- Padding between a knee brace's rigid shin cuff and the leg. It must come off for washing and go back in the same place.
- Datum: the knee's centre. Heights are measured down from it, angles from the front of the shin, with the inner side positive.
- The cuff's leg side is a leaning cone, 52 mm in radius at 100 mm down and 44 mm at 240 mm. Its middle, from which the angles are taken, lies 2 mm forward and 2 mm outward of the datum at 100 mm, and 6 mm back and 6.5 mm outward at 240 mm. Above 125 mm down the cuff gradually leaves this cone, by up to about 1.5 mm under the liner.
- The cuff ends at about 244 mm. Its rear edges lie between −84° and −104° outside, and between 85° and 89° inside.
- A front window, from about −64° to 34° at its widest and from 72 to 210 mm down, must stay open for another pad.
- A screw head, 5.7 mm across and 1.75 mm high, stands on the cuff at 54°, 174 mm down, as a locator.
- The root of a plastic calf wing, 1 mm thick, is glued to the cuff's leg side under the liner. It runs from about −72° to the outer rear edge, and from about 176 to 241 mm down.
- The leg's surface lies about 3 mm inside the cuff.
- Worst load: the shin presses forward on the bottom band with 222 N.
- Sweat; 1,500 a year.

A cone unrolls flat, even a leaning one, so the liner can be cut from flat sheet and laid in without moulding. Near its upper ends, where the cuff leaves the cone by up to 1.5 mm, the foam bends to follow. I use 3 mm closed-cell foam with loop fabric on both faces, laser-cut; that fills the gap to the leg. Over the calf wing's root only about 2 mm of that gap is left. The straps hardly squeeze so firm a foam, so the liner presses up to 1 mm into the side of the calf there. It lies on self-adhesive hook tape and peels off for washing.

The outline is one piece: a strip up each side, joined by a band about 27 mm high below the window. One piece is easier to put back than three. The worst load presses on the band with about 222 / (88 × 27) = 0.09 MPa. A soft open-cell foam would go flat under that, so the foam must be firm enough to give less than 1.2 mm, or 40% of its thickness, at 0.1 MPa.

The edges stay a few millimetres inside the cuff's bottom and rear edges, so the foam does not roll over them, and the window is left open.

A 6.2 mm hole fits over the screw head and shows the wearer where the liner belongs. The head is 1.75 mm high, so it stays 1.25 mm below the liner's face while the foam is not compressed, and still just below it when the foam gives 1.2 mm.

The model, in CadQuery:

```python
"""Shin liner, as it lies in the cone of the cuff, which is called the frame below.
Origin at the knee's centre: x forward, y to the inner side, z up, so heights below the knee are negative."""

from itertools import accumulate
from math import ceil, cos, degrees, pi, radians, sin, tan
import cadquery as cq

FRAME_T = 5.8
SHIN_RINGS = ((-100, 2, -2, 58), (-240, -6, -6.5, 50))  # height, centre and radius
MM_PER_DEGREE = 1.1
LINER_T = 3
SPOT_D = 6.2
SHIN_LINER = [
    (-92, -112, 6), (-94, -164), (-80, -170), (-89, -231, 11), (-58, -237), (-20, -239), (40, -239), (82, -237, 13), (81, -200), (81, -170),
    (84, -140), (82, -94, 6), (54, -84, 6), (44, -112), (36, -146), (18, -210, 20), (-30, -212), (-66, -210, 10), (-66, -112, 6)]
RIM_POINTS = 24  # points to each stretch of an edge
LINER_SCREW_AT = (54, -174)
BLANK_ANGLES, BLANK_ENDS = range(-110, 101, 5), (-255, -70)
CUT_PAST = 1  # the cut round the outline runs on past both sides of the blank


def cone(angle, z):
    """A point of the frame's outer face."""
    (z0, *first), (z1, *second) = SHIN_RINGS
    x, y, r = (a + (b - a) * (z - z0) / (z1 - z0) for a, b in zip(first, second))
    return cq.Vector(x + r * cos(radians(angle)), y + r * sin(radians(angle)), z)


def on_cuff(angle, z):
    """That point, and the way out from it."""
    p = cone(angle, z)
    return p, (cone(angle + 0.001, z) - p).cross(cone(angle, z + 0.001) - p).normalized()


def lifted(angle, z, height):
    p, n = on_cuff(angle, z)
    return p + n * height


def flowing(outline, stretch=1.0, spacing=2.5):
    """Points along an outline, counter-clockwise, with its corners rounded. stretch: millimetres in one unit across."""
    corners = [(cq.Vector(u * stretch, v), r[0] if r else None) for u, v, *r in outline]
    if sum(a.cross(b).z for (a, _), (b, _) in zip(corners, corners[1:] + corners[:1])) < 0:
        corners.reverse()
    curves = []
    for k, (p, radius) in enumerate(corners):
        legs = corners[k - 1][0] - p, corners[(k + 1) % len(corners)][0] - p
        half = (pi - legs[0].getAngle(legs[1])) / 2
        a, b = (p + leg.normalized() * min(leg.Length / 2, radius * tan(half) if radius else leg.Length) for leg in legs)
        curves.append((a, p, b, half))
    points = []
    for (a, p, b, half), (following, *_) in zip(curves, curves[1:] + curves[:1]):
        steps = ceil(max(degrees(half) / 9, (b - a).Length / spacing))
        for t in (i / steps for i in range(steps)):
            weights = (1 - t) ** 2, 2 * t * (1 - t) * cos(half), t * t
            points.append((a * weights[0] + p * weights[1] + b * weights[2]) * (1 / sum(weights)))
        steps = round((following - b).Length / spacing)
        points += [b + (following - b) * (i / steps) for i in range(steps)]
    return [(p.x / stretch, p.y) for p in points]


def distances(points):
    """How far along a closed row of points each one lies."""
    return list(accumulate(((b - a).Length for a, b in zip(points, points[1:] + points[:1])), initial=0.0))


def rail(points, parameters):
    """A smooth closed curve through points, in short stretches."""
    spline, parts = cq.Edge.makeSpline(points, periodic=True, parameters=parameters), ceil(len(points) / RIM_POINTS)
    ends = [parameters[len(points) * k // parts] for k in range(parts + 1)]
    return [spline.trim(a, b) for a, b in zip(ends, ends[1:])]


def cuff_blank(inner, outer):
    """A plate between two heights over the cone, larger than the liner all round."""
    low, high = BLANK_ENDS

    def arc(z, height):
        return cq.Edge.makeSpline([lifted(angle, z, height) for angle in BLANK_ANGLES], parameters=[float(angle) for angle in BLANK_ANGLES])

    arcs = [arc(low, inner), arc(high, inner), arc(high, outer), arc(low, outer)]
    faces = [cq.Face.makeRuledSurface(a, b) for a, b in zip(arcs, arcs[1:] + arcs[:1])]
    for angle in (BLANK_ANGLES[0], BLANK_ANGLES[-1]):
        corners = [lifted(angle, z, height) for z, height in ((low, inner), (high, inner), (high, outer), (low, outer))]
        faces.append(cq.Face.makeFromWires(cq.Wire.makePolygon(corners, close=True)))
    return cq.Solid.makeSolid(cq.Shell.makeShell(faces))


def outline_cut(points, inner, outer):
    """The wall that stands square to the cone along an outline."""
    parameters = distances([cone(u, v) for u, v in points])
    lower, upper = (rail([lifted(u, v, height) for u, v in points], parameters) for height in (inner, outer))
    return cq.Shell.makeShell([cq.Face.makeRuledSurface(a, b) for a, b in zip(lower, upper)])


inner, outer = -FRAME_T - LINER_T, -FRAME_T

wall = outline_cut(flowing(SHIN_LINER, MM_PER_DEGREE), inner - CUT_PAST, outer + CUT_PAST)
pieces = cuff_blank(inner, outer).split(wall).Solids()
liner = min(pieces, key=lambda piece: piece.Volume())  # the rest of the blank is larger

# The screw's head locates the shin liner
spot, way_out = on_cuff(*LINER_SCREW_AT)
screw_hole = cq.Workplane(cq.Plane(origin=spot, normal=way_out)).circle(SPOT_D / 2).extrude(inner - 4)

result = cq.Workplane(obj=liner).cut(screw_hole)
```
